Inside a robot coffee kiosk, a wall has to close off the space along the left flank, where leads run down a post. Datum is the counter's top under the robot's axis; x points right, y to the rear.

The post's front face lies at y = −148, from x = −898 to −858. The side skin's inner face is at x = −898. At the rear a steel wall 1.5 mm thick stands with its front at y = 660 and its left edge at x = −677; your piece backs that edge and is earthed to it by an M5 screw at x = −668, 150 up. The ceiling's underside is 1,012 above the counter. It rests on the posts alone, so nothing may prop it.

There is no load but a cleaner's hand. Surfaces get splashed and wiped; this piece is painted white. One per kiosk, 50 a year.

Three faces in one sheet leave no seam between them for spills to enter, so this is a single folded blank of 2 mm 5052-H32, an alloy that takes a 2 mm inside radius.

The front wing runs from x = −897 to the corner at −680. It lies against the post's front face, which gives the adhesive a flat land 28 mm wide between the tube's rounded corners, and stops 1 mm short of the side skin. The main face goes back along x = −680, 3 mm outside the steel wall's edge, so the wall clears the inside of the bend. A rear lap then turns in behind the wall as far as x = −640 and covers 37 mm of it.

The sheet is 1,007 mm high, which keeps 5 mm free under the ceiling for sealant. Spills could still creep in under the foot and through the 1 mm gap at the side skin, so a bead of the same sealant closes both. One 5.5 mm hole takes the earth screw. Round it the lap's rear face is kept bare of paint, 12 mm across, so that the nut bears on metal; on paint the earth could fail.

The model, in build123d:

```python
"""Left cabinet."""

from math import atan2, degrees
from build123d import *

CLEAR = {3: 3.4, 4: 4.5, 5: 5.5, 6: 6.6, 8: 9}
HALF = 900
COUNTER = 880
CEILING = COUNTER + 1012
SKIN = 2
CABINET_X, CABINET_Y, WALL_Y, CABINET_LAP = 680, -150, 660, 40
HEAD_GAP = 5  # cabinets and machine wall end short of the ceiling, which bears on the posts alone; sealant closes the gap
WALL_HIGH = CEILING - COUNTER - HEAD_GAP
WALL_EARTH = (CABINET_X - 12, 150)
STEEL_T = 1.5
CUT = Mode.SUBTRACT


def strip(points, thick, bend_r, plane):
    """Section of a bent sheet whose middle line runs through the points."""
    with BuildSketch(plane) as section:
        with BuildLine():
            FilletPolyline(*points, radius=bend_r + thick / 2)
            offset(amount=thick / 2)
        make_face()
        for end, before in ((points[0], points[1]), (points[-1], points[-2])):  # square ends
            with Locations(Pos(*end) * Rot(0, 0, degrees(atan2(end[1] - before[1], end[0] - before[0])))):
                Rectangle(thick, 2 * thick, align=(Align.MIN, Align.CENTER), mode=CUT)
    return section.sketch


def cabinet_line(side):
    x, front, rear = CABINET_X + SKIN / 2, CABINET_Y + SKIN / 2, WALL_Y + STEEL_T + SKIN / 2
    return [(side * (HALF - SKIN - 1), front), (side * x, front), (side * x, rear), (side * (CABINET_X - CABINET_LAP), rear)]


def earth_hole(side):
    """The screw that bonds the machine wall to a cabinet."""
    return (side * WALL_EARTH[0], WALL_Y + STEEL_T + SKIN / 2, WALL_EARTH[1])


with BuildPart() as part:
    extrude(strip(cabinet_line(-1), SKIN, SKIN, Plane.XY), WALL_HIGH, dir=(0, 0, 1))
    with Locations(Pos(earth_hole(-1)) * Rot(90, 0, 0)):
        Hole(CLEAR[5] / 2, SKIN)

result = part.part
```
